At the lower end of a slim cabinet leg, a steel tube of 19 mm outside and 15 mm inside diameter, something must join the tube to a levelling glide with an M8 stud 20 mm long and a base of 26 mm. The loaded cabinet weighs about 190 kg and may rock onto two legs, which puts 930 N on one; a snag adds 250 N sideways, and the glide may be wound out by 12 mm. The leg is brass coloured, is plated in a bath after it is joined up, and stands in a dining room where the floor gets mopped. We need 1,600 a year.

This is a round piece that must be welded to a steel tube, so it is turned from S235 bar; free-cutting steel would weld badly. It is brass plated with the leg.

A spigot of 14.7 mm, 10 mm long, centres it in the 15 mm bore. The shoulder is 21 mm across and leaves a 1 mm ledge around the tube for the weld.

The M8 thread runs right through, 21 mm long. It takes the whole stud, and with the glide wound out 12 mm there are still 8 mm engaged, one full diameter. The open hole also lets the plating bath drain from the leg.

Below the shoulder the foot flares to 35 mm and returns to 28 mm at its base, so it covers the 26 mm glide and gives the thin leg a visible end.

The model, in OpenSCAD:

```openscad
// Foot.

$fn = 96;

leg_d = 19;
foot_d = 35;
foot_base = 28;
foot_h = 11;
foot_rim = [4, 6];
spigot_d = 14.7;
spigot_l = 10;
stud = 8;
eps = 0.01;

foot_profile = [
    [foot_base / 2, 0],
    [foot_d / 2, foot_rim[0]],
    [foot_d / 2, foot_rim[1]],
    [leg_d / 2 + 1, foot_h],
    [spigot_d / 2, foot_h],
    [spigot_d / 2, foot_h + spigot_l - 1],
    [spigot_d / 2 - 1, foot_h + spigot_l],
];

module foot() {
    difference() {
        rotate_extrude()
            polygon([[0, 0], each foot_profile, [0, foot_h + spigot_l]]);
        translate([0, 0, -eps])
            cylinder(d = stud, h = foot_h + spigot_l + 2 * eps);
    }
}

foot();
```
